- Holds a standard servo in a robot arm and lets it swing or be fixed to the next piece.
- Datum: the output axis and the underside of the servo's ears.
- The case is 40.3 x 20 mm, centred 10 mm along from the axis, and reaches 26.6 mm below the ears. The ear holes are 48 x 10 mm apart about that centre.
- Opposite the output, an M3 thread on the axis takes a support bearing, which bears 30.6 mm below the ears.
- Neighbours lie on a plane 14.6 mm beside the axis. They use M3 screws at 0 and 20 mm along, 6.5 mm below the ears, or four at 10 and 20 mm along, 6.5 and 16.5 mm below. Screw heads inside are 1.7 mm high; where two holders are screwed back to back, the screws' ends and thin nuts reach 2 mm into the second.
- It must also serve turned end for end.
- Stall torque 2.2 N m. 4,500 a year.

The servo needs support in three planes: at its ears, beside it and under it. One blank of 2 mm aluminium 5052 gives all three, laser-cut and bent.

Two 8 mm tabs carry the ears and clear the case by 0.35 mm at each end. One screw in each ear is enough: 2.2 N m over 48 mm is 46 N a screw. Notches beside the tabs free their bends.

The back's inner face stands 2.6 mm from the case, which leaves room for the 1.7 mm screw heads and, in a second holder, for the 2 mm screw ends. Six of its M3 holes follow a 10 mm grid, so both joints use the same pattern; the four near its ends are spare.

The flange passes 0.5 mm under the case. A self-clinching M3 nut, 1.5 mm high, puts the bearing's face at 30.6 mm. Its shank measures up to 4.22 mm, for which a 4.2 mm hole would be 0.02 mm too small: the hole is laser-cut at 4 mm and drilled to 4.25 mm, +0.08/-0, after bending. A second one, 20 mm along, mirrors it about the case's middle, so the holder works either way round.

The model, in build123d:

```python
"""Servo holder. In the servo's coordinates: a back beside the servo, a flange under it, and two tabs for its ears."""

from build123d import *

M2_HOLE = 2.2
M3_HOLE = 3.2
SERVO_DOWN = 26.6
SERVO_MID = 10
EAR_HOLES = [(SERVO_MID + u, v) for u in (-24, 24) for v in (-5, 5)]  # the standard servo's 48 x 10
HORN_TOP = 18
ALU, ARM_X = 2, 33.5
U_W = 53
CLINCH_HOLE = 4.25  # +0.08/-0, for a shank of up to 4.22; laser-cut at 4 and drilled after bending
EAR_X = ARM_X + U_W / 2 - ALU - HORN_TOP
HOLDER_BACK, HOLDER_L, HOLDER_FLANGE, HOLDER_TAB = 14.6, 57, 40, 8  # the back's outer face lies HOLDER_BACK from the servo's axis
HOLDER_FLOOR = -SERVO_DOWN - 0.5 - ALU
HOLDER_GRID = 10
HOLDER_COLUMNS = (ARM_X - EAR_X - HOLDER_GRID, ARM_X - EAR_X)
Y = Vector(0, 1, 0)


def outline(corners, plane=Plane.XY):
    """A polygon from (u, v) or (u, v, corner radius)."""
    if sum(a[0] * b[1] - b[0] * a[1] for a, b in zip(corners, corners[1:] + corners[:1])) < 0:
        corners = corners[::-1]
    with BuildSketch(plane) as shape:
        Polygon(*[c[:2] for c in corners], align=None)
        for u, v, *radius in corners:
            if radius and radius[0]:
                fillet(shape.vertices().sort_by_distance((u, v, 0))[0], radius[0])
    return shape.sketch


def circles(centres, d, plane=Plane.XY):
    with BuildSketch(plane) as shape:
        with Locations(*centres):
            Circle(d / 2)
    return shape.sketch


def bend(plane, centre, quadrant, t):
    """The section of a right-angle bend in sheet of thickness t; quadrant 0 lies toward +u and +v of its centre."""
    with BuildSketch(plane) as shape:
        with Locations(Location(centre, 90 * quadrant)):
            Circle(2 * t)
            Circle(t, mode=Mode.SUBTRACT)
            Rectangle(2 * t, 2 * t, align=Align.MIN, mode=Mode.INTERSECT)
    return shape.sketch


def across(y):
    """The plane at y whose u and v are x and z."""
    return Plane.XZ.offset(-y)


root, low, high = 2 * ALU - HOLDER_BACK, HOLDER_FLOOR + 2 * ALU, -2 * ALU
end, flange = HOLDER_L / 2, HOLDER_FLANGE / 2
inner = end - HOLDER_TAB
half = [(flange, low), (flange, low + 3.5, 1), (end, low + 3.5, 2), (end, high), (inner, high), (inner, high - 2, 0.9), (inner - 2, high - 2, 0.9), (inner - 2, 4, 3)]
with BuildPart() as holder:
    with BuildSketch(across(-HOLDER_BACK)):
        add(outline([(SERVO_MID + u, *rest) for u, *rest in half] + [(SERVO_MID - u, *rest) for u, *rest in half[::-1]]))
        add(circles([(k * HOLDER_GRID, w) for k in range(3) for w in HOLDER_COLUMNS], M3_HOLE), mode=Mode.SUBTRACT)
        add(circles([(SERVO_MID + u, w) for u in (-24, 24) for w in (-17.5, -9.5)], M3_HOLE), mode=Mode.SUBTRACT)
    extrude(amount=ALU, dir=Y)
    extrude(bend(Plane.YZ.offset(SERVO_MID - flange), (root, low), 2, ALU), HOLDER_FLANGE)
    with BuildSketch(Plane.XY.offset(HOLDER_FLOOR)):
        add(outline([(SERVO_MID - flange, root), (SERVO_MID + flange, root), (SERVO_MID + flange, 11, 3), (SERVO_MID - flange, 11, 3)]))
        add(circles([(0, 0), (2 * SERVO_MID, 0)], CLINCH_HOLE), mode=Mode.SUBTRACT)
        add(circles([(SERVO_MID + u, v) for u in (-3.5, 3.5) for v in (-3.5, 5)], M2_HOLE), mode=Mode.SUBTRACT)
    extrude(amount=ALU)
    for u in (SERVO_MID - end, SERVO_MID + inner):
        extrude(bend(Plane.YZ.offset(u), (root, high), 1, ALU), HOLDER_TAB)
        with BuildSketch():
            add(outline([(u, root), (u + HOLDER_TAB, root), (u + HOLDER_TAB, 10, 2), (u, 10, 2)]))
            add(circles(EAR_HOLES, M3_HOLE), mode=Mode.SUBTRACT)
        extrude(amount=-ALU)

result = holder.part
```
